A prosthetic hand turns on this cage, which plugs into the forearm's 32 mm bore. Heights count from its lower end. Sixteen 4 mm balls, centred at 3.6 mm, stand out 1 mm into the forearm's groove and must sink 1 mm without ever falling out. Behind them, from 1.4 to 7.2 mm, turns a 25.95 mm race; its two upright pegs, 1.8 by 3.1 mm on a 12 mm radius at 90° and 270°, travel 11.25°. The first peg needs a stop both ways, the second a seat for its return spring, 2.6 mm thick and 7 mm long. The hand's hub, 21.5 mm across, steps to 19.14 mm at 7.28 mm; its platform begins at 10.4 mm. A hardened ring, 30 mm in bore and 2.2 mm thick, must be fixed with its top at 10.3 mm. The hand pulls with up to 200 N, sweat gets in, and 250 are needed yearly.

The balls go in from the bore, and each hole's outer mouth must be narrower than its ball, so the metal has to be soft enough to stake. Stainless 304 allows that and stands sweat; the hardened surfaces belong to the race and the ring.

The cage is turned, with a 26 mm bore for the race and a 3 mm wall. Sixteen 4.1 mm holes guide the balls. A punch closes each mouth to about 3.6 mm, so a ball stands out but can't leave.

At 7.3 mm the bore steps in to 19.2 mm. The web above it, 3 mm thick, is held between the hub's shoulder and the platform. At 200 N the shoulder's ring of about 73 mm² sees under 3 MPa. Two curved slots, 3.2 mm wide, go through the web: one ends where the first peg must stop, and the other holds the second peg and the spring in its round end. Above 8.1 mm the outside drops to 30.04 mm, a press seat for the ring.

The model, in build123d:

```python
"""Ball cage. Each ball slides 1 mm in its hole, whose mouth is staked over to keep it."""

import math
from build123d import *

LEAD_IN = 0.3
RUN = 0.05
PRESS = 0.02
CAGE_D, CAGE_H, BALLS, BALL_D, BALL_Z, BALL_HOLE, FIRST_BALL = 32, 10.3, 16, 4, 3.6, 4.1, 5
RELEASE = 180 / BALLS
CAGE_BORES, CAGE_STEP, STAKED_LIP = (26, 19.2), 7.3, (0.5, 0.55)  # a lip begins so far beyond its ball's centre, and closes so much a millimetre
STAKE_MARK = (2.5, 0.3)  # the ring that the punch sinks round each hole: radius, and its floor beyond the ball's centre
PEG_R, PEG_W, PEG_HALF, DOG, SPRING_PEG = 12, 1.8, 3, (90, 11.6), (270, 10)  # the race's two pegs: half their arc in degrees; angle and top z of each
CAGE_SLOT_W = 3.2
SPRING_D = 2.6
SPRING_L = 7
INDEX_BORE = 30
INDEX_T = 2.2
UP = (Align.CENTER, Align.CENTER, Align.MIN)
DOWN = (Align.CENTER, Align.CENTER, Align.MAX)


def outline(plane, corners):
    """A sketch of straight sides through corners (u, v), rounded where a corner has a radius as well."""
    with BuildSketch(plane) as sketch:
        area = sum(a[0] * b[1] - a[1] * b[0] for a, b in zip(corners, [*corners[1:], corners[0]]))
        Polygon(*[c[:2] for c in corners][:: 1 if area > 0 else -1], align=None)
        for u, v, radius in (c for c in corners if len(c) > 2):
            fillet(sketch.vertices().sort_by_distance((u, v, 0))[0], radius)
    return sketch.sketch


def turned(corners):
    """A half section (radius, z), revolved about z."""
    with BuildPart() as part:
        revolve(outline(Plane.XZ, corners), Axis.Z)
    return part.part


def across(y=0.0, z=0.0):
    """The plane of a pivot that lies along x."""
    return Plane((0, y, z), x_dir=(0, 0, 1), z_dir=(1, 0, 0))


def ball_places():
    radius = (CAGE_BORES[0] - RUN + BALL_D) / 2 + 0.01
    return [Rot(0, 0, 360 * k / BALLS + FIRST_BALL) * across().location * Pos(BALL_Z, 0, radius) for k in range(BALLS)]


def peg_way(z, start, end, width=PEG_W):
    """An arc slot whose ends a peg of the race meets with its middle at start and at end; a peg itself, if they are the same."""
    beyond = PEG_HALF - math.degrees((width - PEG_W) / 2 / PEG_R)
    with BuildSketch(Plane.XY.offset(z)) as sketch:
        with BuildLine(mode=Mode.PRIVATE):
            arc = CenterArc((0, 0), PEG_R, start - beyond, end - start + 2 * beyond)
        SlotArc(arc, width)
    return sketch.sketch


def spring_angle():
    """Where the middle of the race's spring lies."""
    return SPRING_PEG[0] + PEG_HALF + math.degrees(math.asin((SPRING_L + PEG_W) / 2 / PEG_R))


def cage_slots():
    """The dog's slot stops the race both ways. The other holds the second peg and its spring, which seats in the round end."""
    seat = math.degrees(math.asin((SPRING_L - math.sqrt(CAGE_SLOT_W**2 - SPRING_D**2)) / 2 / PEG_R) + (CAGE_SLOT_W - PEG_W) / 2 / PEG_R) - PEG_HALF
    return [peg_way(CAGE_H, DOG[0], DOG[0] + RELEASE, CAGE_SLOT_W), peg_way(CAGE_H, SPRING_PEG[0] - 2, spring_angle() + seat, CAGE_SLOT_W)]


def cage_section():
    r, (wide, narrow), seat, shoulder = CAGE_D / 2, (d / 2 for d in CAGE_BORES), INDEX_BORE / 2 + PRESS, CAGE_H - INDEX_T
    return [(wide + LEAD_IN, 0), (r - 0.5, 0), (r, 0.5), (r, shoulder), (seat, shoulder), (seat, CAGE_H - LEAD_IN), (seat - LEAD_IN, CAGE_H),
            (narrow, CAGE_H), (narrow, CAGE_STEP), (wide, CAGE_STEP), (wide, LEAD_IN)]


staked = True

with BuildPart() as part:
    add(turned(cage_section()))
    with Locations(*ball_places()), Locations((0, 0, RUN)):
        Cylinder(BALL_HOLE / 2, BALL_D, align=DOWN, mode=Mode.SUBTRACT)
        if staked:
            add(turned([(0, 0), (BALL_HOLE / 2, 0), (BALL_HOLE / 2, STAKED_LIP[0]), (BALL_HOLE / 2 - STAKED_LIP[1], STAKED_LIP[0] + 1), (0, STAKED_LIP[0] + 1)]), mode=Mode.SUBTRACT)
            add(turned([STAKE_MARK, *((STAKE_MARK[0] + side * STAKED_LIP[1], STAKE_MARK[1] + 1) for side in (1, -1))]), mode=Mode.SUBTRACT)
        else:
            Cylinder(BALL_HOLE / 2, BALL_D, align=UP, mode=Mode.SUBTRACT)
    for slot in cage_slots():
        extrude(slot, CAGE_STEP - CAGE_H - 0.1, mode=Mode.SUBTRACT)

result = part.part
```
